- Keeps standing cables off a fast hollow shaft inside a robot's elbow.
- Lengths run forward from the elbow's rear face. The sleeve is held only there, by a 3 mm plate lying on that face, in a hole of 28.2 mm.
- The shaft turns at up to 3,250 rpm. Its bore is 33 mm from 1 to 238, then 36 mm through a reducer that ends at 311.
- Beyond that, a slowly turning tube of 66 mm bore takes the cables on.
- Inside go a wire conduit of 10 mm and two cables of 6 mm, which twist by ±170°.
- One per robot, 200 a year.

The sleeve has to fit between a bundle and a bore of 33 mm that must never touch it. Steel tube of 28 x 1.5 leaves 2.5 mm to the shaft all round, and 25 mm inside for the conduit and both cables, with room to twist.

It is held at one end only, so I check the droop. Tube and cables weigh about 13 N per metre, and over 320 mm that bends the tube by less than 0.01 mm. A plastic tube would be far softer, and would melt if it ever rubbed.

Squareness matters far more than droop. The plate's hole alone would let the tube lean by about 3°, and 0.6° already brings it onto the shaft at 238. So a jig holds it square for welding, and with the plate clamped flat, the far end must lie within 1 mm of its true place. That leaves 1.7 mm to the shaft at 238.

The length is 323 mm: from the plate's outer face to 9 mm beyond the reducer, so the cables leave it only where everything turns slowly. It is sawn from stock S235 tube and welded into its plate from the outer face only, as the shaft turns 1 mm from the inner one, and both are zinc-plated together. The ends are deburred by hand, since the cables move over them.

The part in FreeCAD (millimetres):

```python
"""Cable sleeve, along z. z = 0 is the middle of its length, 158.5 mm forward of the elbow's rear face; both ends are alike."""

import FreeCAD as App
import Part
from FreeCAD import Vector

SLEEVE = (28, 1.5, 323)

d, wall, length = SLEEVE

base = Vector(0, 0, -length / 2)
outside = Part.makeCylinder(d / 2, length, base)
inside = Part.makeCylinder(d / 2 - wall, length, base)

result = outside.cut(inside)
Part.show(result)
```
